We need a soft foot for the belly of a 0.65 kg drone, 1,500 a year. It keeps the screw heads off the floor and takes the knock of landing, up to 32 N.

Take the centre of the transmitter's screw pattern, on the plate's underside, as datum. Four M2 heads, 3.8 mm across and 2 mm high, sit at (±10, ±10). Four spare holes at (±12.75, ±12.75) must stay usable. A 12 mm air hole is at the centre. M3 heads, 5.7 mm across and 1.65 mm high, sit on the fore-and-aft line at -32.2 and +37.8. The plate offers at least 9 mm either side of both centre lines, out to 28 mm. All screws must come out with the pad in place. Floors are dry, indoors or out.

A plain square would cover the transmitter's screws, so the pad is a cross. Its arms are 15 mm wide and 52 mm long overall, and they pass between the M2 heads with 0.6 mm to spare. The ends stop about 3 mm short of the nearest M3 head.

It is 5 mm self-adhesive foam. The tallest head takes 2 mm of that, so 3 mm remains to be squeezed before metal touches the floor. The area is about 1,180 mm²: 5 kPa with the craft at rest and 27 kPa in the hard landing. How far the foam sinks at that pressure should be tried on the chosen grade.

A steel-rule die cuts outline and air hole in one stroke. The outer corners have a 5 mm radius, so they are less apt to peel, and the inner ones 2.5 mm.

CAD program (CadQuery, mm):

```python
"""Landing pad. z = 0 on its floor side; the plate's underside, the brief's datum, is at z = FOAM_T."""

import cadquery as cq

FOAM_T = 5
BOTTOM_VENT = 12
FOAM_L, FOAM_W, FOAM_R, FOAM_NOOK_R = 52, 15, 5, 2.5  # a cross, which leaves the screws of both patterns free


def make_landing_pad():
    arm = cq.Workplane("XY").rect(FOAM_L, FOAM_W).extrude(FOAM_T).edges("|Z").fillet(FOAM_R)
    nooks = cq.selectors.BoxSelector((-FOAM_W, -FOAM_W, 0), (FOAM_W, FOAM_W, FOAM_T))
    return (
        arm.union(arm.rotate((0, 0, 0), (0, 0, 1), 90))
        .edges("|Z").edges(nooks).fillet(FOAM_NOOK_R)
        .faces(">Z").workplane(origin=(0, 0, FOAM_T)).hole(BOTTOM_VENT)
    )


result = make_landing_pad()
```
